A hand-turned steel worm tilts an instrument's bridge through this wheel, and a brake locks the bridge by clamping the wheel. The worm is single-start, module 0.6, with a 16 mm pitch diameter, and lies square to the wheel's 12 mm shaft at 26 mm from its axis, its middle 6.5 mm from the outer face of the shaft's bearing; measured from that same face, a circlip sits at 11 mm and a fixed flat ring, 20.5 to 38.5 mm across, at 1.5 mm. A 6 mm brake tip, 12.5 mm above the axis, presses toward the ring with up to 2300 N, which must not reach the bearing; the shaft has a 4 x 4 x 8 key, a 4 mm hardened pin 13 mm below the axis ends the tilt, the worm's push reaches about 120 N, and 10 wheels are made a year.

The centre distance leaves a pitch radius of 26 - 8 = 18 mm, so module 0.6 gives 60 teeth and 6° of tilt a turn. Phosphor bronze runs well on the steel worm. The blank is turned, and the teeth are hobbed straight across at the worm's 2.1° lead angle.

Without a throat they touch the worm at points at first. If the 7 mm face shared the load, 120 N would bend a tooth with about 68 MPa, so some bedding-in is acceptable.

A land 32 mm across stands 1.5 mm from the bearing, where it meets the fixed ring. The brake's tip presses right behind it, so the force goes straight through the metal. The hub starts at 0.3 mm and ends at 10.8, and floats on its key. When the land is clamped, the hub does not touch the bearing.

The pin's hole is reamed to 3.97 mm for a press fit.

The part in CadQuery (millimetres):

```python
"""Worm wheel. The brake screw presses its land on the housing, so that no bearing takes the force."""

import math
import cadquery as cq

LEAD = 0.5  # chamfer on bores and shaft ends
TIGHT = 0.03  # is added to a shaft that is pressed in, or comes off a dowel's hole
DOWEL = 4
DOWEL_TIGHT = DOWEL - TIGHT
SHAFT_D = 12
SUPPORT_T = 25
SHAFT_BEARING = (12, 24, 6, 15.8)  # 6901: bore, outside, width, inner ring
POCKET_DEPTH = 17.5
HUB_L = 11
HUB_D = 18
KEY_W = 4
KEY_HUB = 1.8
MODULE, WHEEL_TEETH, WHEEL_FACE, WHEEL_BACKLASH = 0.6, 60, 7, 0.06
WORM_UP = 26
WHEEL_START = (SUPPORT_T - WHEEL_FACE) / 2 - SHAFT_BEARING[2]  # of the teeth, along the hub
WHEEL_LAND = SUPPORT_T - POCKET_DEPTH - SHAFT_BEARING[2]  # of the face that the brake presses on the housing
WHEEL_LAND_D, WHEEL_HUB = 32, (0.3, HUB_L - 0.2)  # the hub floats on its key
WHEEL_R = MODULE * WHEEL_TEETH / 2
WORM_R, WORM_PITCH = WORM_UP - WHEEL_R, math.pi * MODULE
WORM_HELIX = math.degrees(math.atan(MODULE / (2 * WORM_R)))
STOP_R = 13


def turned(*outline):
    """A body of revolution about z, from its outline of (diameter, z)."""
    return cq.Workplane("XZ").polyline([(d / 2, z) for d, z in outline]).close().revolve(360, (0, 0, 0), (0, 1, 0))


def keyway():
    """DIN 6885 keyway through a hub on the cross shaft, toward +x."""
    return cq.Workplane("XY").box(SHAFT_D / 2 + KEY_HUB, KEY_W, HUB_L, centered=(False, True, False))


def involute_wheel(turn, z):
    """The outline of the wheel's teeth at height z, with a tooth's middle so many degrees from +x."""
    pressure = math.radians(20)
    radii = (WHEEL_R - 1.25 * MODULE, WHEEL_R, WHEEL_R + MODULE)

    def point(tooth, side, r):
        roll = math.acos(WHEEL_R * math.cos(pressure) / r)
        half = (WORM_PITCH / 2 - WHEEL_BACKLASH) / (2 * WHEEL_R) + math.tan(pressure) - pressure - math.tan(roll) + roll
        angle = math.radians(turn + 360 * tooth / WHEEL_TEETH) + side * half
        return cq.Vector(r * math.cos(angle), r * math.sin(angle), z)

    edges = []
    for k in range(WHEEL_TEETH):
        rising, falling = [point(k, -1, r) for r in radii], [point(k, 1, r) for r in radii[::-1]]
        edges += [
            cq.Edge.makeThreePointArc(*rising),
            cq.Edge.makeLine(rising[2], falling[0]),
            cq.Edge.makeThreePointArc(*falling),
            cq.Edge.makeLine(falling[2], point((k + 1) % WHEEL_TEETH, -1, radii[0])),
        ]
    return cq.Wire.assembleEdges(edges)


WHEEL_BLANK = [
    (0, WHEEL_HUB[0]),
    (HUB_D, WHEEL_HUB[0]),
    (HUB_D, WHEEL_LAND),
    (WHEEL_LAND_D, WHEEL_LAND),
    (WHEEL_LAND_D, WHEEL_START),
    (HUB_D, WHEEL_START),
    (HUB_D, WHEEL_HUB[1]),
    (0, WHEEL_HUB[1]),
]

twist = math.degrees(WHEEL_FACE / 2 * math.tan(math.radians(WORM_HELIX)) / WHEEL_R)
teeth = cq.Solid.makeLoft(
    [involute_wheel(-twist, WHEEL_START), involute_wheel(twist, WHEEL_START + WHEEL_FACE)], True
)
dowel_hole = cq.Workplane("XY").center(0, -STOP_R).circle(DOWEL_TIGHT / 2).extrude(HUB_L)

result = (
    cq.Workplane(obj=teeth)
    .union(turned(*WHEEL_BLANK))
    .cut(cq.Workplane("XY").circle(SHAFT_D / 2).extrude(HUB_L))
    .faces("<Z")
    .edges(cq.selectors.RadiusNthSelector(0))
    .chamfer(LEAD)
    .cut(keyway())
    .cut(dowel_hole)
)
```
